The floor of a small electric aircraft hangs between two parallel 35 mm aluminium tubes, whose axes are 440 mm apart and 45 mm above the ground. We want three identical cross members between them, level with those axes. A thin sheet pan lies on top of them and carries four battery packs, 47 kg in all, spread over the middle 374 mm of the width. On two of the three, the legs of the seat support also stand, 203 mm either side of the middle, with up to 1,070 N each.

Design for a landing at 3 g, and don't count on the packs sharing their weight evenly. The pan and seat sit as high as your part makes them, and headroom is short. It is welded in and gets wet from below. That makes 120 a year.

At 3 g the packs press with 47.2 × 9.81 × 3 = 1.39 kN. Since sharing isn't certain, I let one rib take it all, over the packs' 374 mm: 1,390 / 2 × (220 − 374 / 4) = 88 N m. The seat's legs stand 17 mm inside the side tubes' axes and add 1,070 × 17 = 18 N m, which makes 106 N m. A 6061-T6 tube of 30 × 2 mm then sees 102 MPa at its vent hole, against about 105 MPa beside a weld. That holds, but only just, with all four packs on one rib. A 25 × 2 mm tube would see 157 MPa there. Going above 30 mm would only lift the pan and the pilot.

The seat's legs bend the rib far less than the packs do, because they stand close to its ends. At the top of the tube the notch reaches out to 211 mm from the middle, so a leg at 203 mm still lands on it.

Both ends get the same 35 mm hole-saw notch, so the rib fits either way round. A 3 mm vent for welding is drilled in the underside, where it also drains.

The model, in FreeCAD:

```python
"""Floor rib. Its origin lies on one side tube's axis, not in the middle; x runs along the rib to the other side tube, and z points up."""

import FreeCAD as App
import Part
from FreeCAD import Vector

X, Y, Z = Vector(1, 0, 0), Vector(0, 1, 0), Vector(0, 0, 1)
RAIL_D, BRACE_D = 35, 30
TUBE_WALL, VENT_D = 2, 3  # each closed tube is vented for welding
SILL_X = 220

length = 2 * SILL_X
tube = Part.makeCylinder(BRACE_D / 2, length, Vector(), X)
tube = tube.cut(Part.makeCylinder(BRACE_D / 2 - TUBE_WALL, length, Vector(), X))

# The hole saw's passes through this tube, along y; the saw's seam is turned up, clear of the tube
reach = BRACE_D / 2 + 6
along_y = App.Rotation(Vector(1, 1, 1), 240)
for x in (length, 0):
    saw = Part.makeCylinder(RAIL_D / 2 + 0.01, 2 * reach)
    saw.Placement = App.Placement(Vector(x, -reach, 0), along_y)
    tube = tube.cut(saw)

# The vent is drilled into the tube's -z side
vent = Vector(length / 2 + 8, 0, -BRACE_D / 2)
tube = tube.cut(Part.makeCylinder(VENT_D / 2, 4 * TUBE_WALL, vent - Z * (2 * TUBE_WALL), Z))

result = tube
Part.show(result)
```
